- Moves the air in a robot vacuum cleaner, behind the filter.
- Datum: the floor of the fan's scroll, on the motor's axis.
- The motor hangs above. Its knurled 2.3 mm shaft comes down through the air inlet and ends 3 mm above the datum.
- A flat ring with a 27 mm eye, made to the impeller's own diameter, will be welded on top by ultrasound. Its underside is 15.5 mm above the datum, and its pockets take blade ends 0.5 mm deep.
- Air enters from above. The scroll's wall starts 30.5 mm from the axis and widens anticlockwise, seen from above, which is also the way of turning.
- 13,000 rpm at 0.007 N m; 0.02 N m at peak.
- Fine dust that passes the filter; quiet running matters.
- Wanted: 30,000 a year.

Pressure grows with the square of the tip speed, so the impeller is as large as the scroll allows: 56 mm, which leaves 2.5 mm at the narrowest place. The tips then run at 38 m/s. The stress from spinning is of the order of density × speed², 1.5 MPa, so plain ABS will do, and it welds well to a ring of the same plastic.

A 1.5 mm disc carries seven blades that lean back against the turning, which is quieter than straight ones. They start 12.5 mm from the axis, just inside the eye's edge, and stop 0.5 mm short of the rim. They are 2 mm thick along the circumference at the root and taper upward, so the part draws straight from a two-plate mould. Their ends rise 0.5 mm into the ring's pockets, which place it for welding. Flat ends, about 1.1 mm thick, would give the ultrasound no ridge to melt first, and the weld would be patchy. So each end carries an energy director along its middle, 0.3 mm high and 0.6 mm wide, with a crest of about 0.1 mm. It starts 14 mm from the axis, so that all of it lies under the ring. The ring first rests on these ridges, with the ends already 0.2 mm deep in its pockets, and sinks the last 0.3 mm as they melt. The melt, 0.11 mm² in section, has room beside the ends: the pockets leave 0.13 mm on each side, 0.5 mm deep, which makes 0.13 mm².

The hub is 7 mm thick with a blind bore of 2.27 mm, 8.5 mm deep, pressed on the shaft until its end meets the disc.

The model, in FreeCAD:

```python
"""Impeller. It turns about z; the datum, the floor of the scroll, lies at z = 24.5."""

import math
import FreeCAD as App
import Part
from FreeCAD import Vector

DRAFT = 0.6
LEAD_IN = 0.3
MOTOR_385 = (27.7, 37.8, 10, 2.3, 16)
IMPELLER_D = 56
IMPELLER_Z = (26, 40)
BLADES = 7
RIDGE_H, RIDGE_LEAN = 0.3, 40  # energy directors on the blades' ends, which melt when the ring is welded on

Z = Vector(0, 0, 1)


def polar(radius, angle, z=0):
    return Vector(radius * math.cos(math.radians(angle)), radius * math.sin(math.radians(angle)), z)


def lean_over(height, lean=DRAFT):
    return height * math.tan(math.radians(lean))


def cone_through(points, height, growth):
    """A cone on the circle through three points, its seam turned away from them."""
    circle = Part.Circle(*points)
    cone = Part.makeCone(circle.Radius, circle.Radius + growth, height, circle.Center)
    cone.rotate(circle.Center, Z, 180)
    return cone


def left_of(a, b, height, lean):
    """A large block to the left of the line from a to b, its face leaning inwards with height."""
    along = (b - a).normalize()
    inward = Z.cross(along)
    middle = (a + b) * 0.5 - along * 50
    bottom, top = -1, height + 1
    section = Part.makePolygon([
        middle + inward * lean_over(bottom, lean) + Z * bottom,
        middle + inward * 60 + Z * bottom,
        middle + inward * 60 + Z * top,
        middle + inward * lean_over(top, lean) + Z * top,
        middle + inward * lean_over(bottom, lean) + Z * bottom,
    ])
    return Part.Face(section).extrude(along * 100)


def curved_wall(points, thickness, start, end, lean=DRAFT):
    """A drafted wall between arcs through three (radius, angle) points; thickness is angular."""
    height = end - start
    near = [polar(r, a, start) for r, a in points]
    far = [polar(r, a + thickness / r, start) for r, a in points]
    inset = lean_over(height, lean)
    wall = cone_through(far, height, -inset)
    wall = wall.common(left_of(far[0], near[0], height, lean))
    wall = wall.common(left_of(near[-1], far[-1], height, lean))
    return wall.cut(cone_through(near, height, inset))


def around(shape):
    return [shape.rotated(Vector(0, 0, 0), Z, 360 * k / BLADES) for k in range(BLADES)]


def blades(start, end):
    return around(curved_wall([(12.5, 0), (20, -26), (IMPELLER_D / 2 - 0.5, -44)], 115, start, end))


def ridges(start, end):
    """The energy directors, along the middle of the blades' ends and wholly under the ring."""
    points = [(r, a + 32.5 / r) for r, a in ((14, -6.7), (20, -26), (27, -42.9))]
    return around(curved_wall(points, 50, start, end, RIDGE_LEAN))


low, high = IMPELLER_Z
floor = Part.makeCylinder(IMPELLER_D / 2, 1.5, Vector(0, 0, low))
hub = Part.makeCone(3.5, 3.5 - lean_over(8.5), 8.5, Vector(0, 0, low + 1.5))
impeller = floor.multiFuse(
    [hub]
    + blades(low + 1.5, high + 0.5)
    + ridges(high + 0.5, high + 0.5 + RIDGE_H)
).removeSplitter()

# The shaft's bore, with a lead-in at its mouth
radius = (MOTOR_385[3] - 0.035) / 2
bore = Part.makeCylinder(radius, 8.5, Vector(0, 0, low + 1.5))
lead_in = Part.makeCone(radius, radius + LEAD_IN, LEAD_IN, Vector(0, 0, low + 10 - LEAD_IN))
impeller = impeller.cut(bore).cut(lead_in)

result = impeller.removeSplitter()
Part.show(result)
```
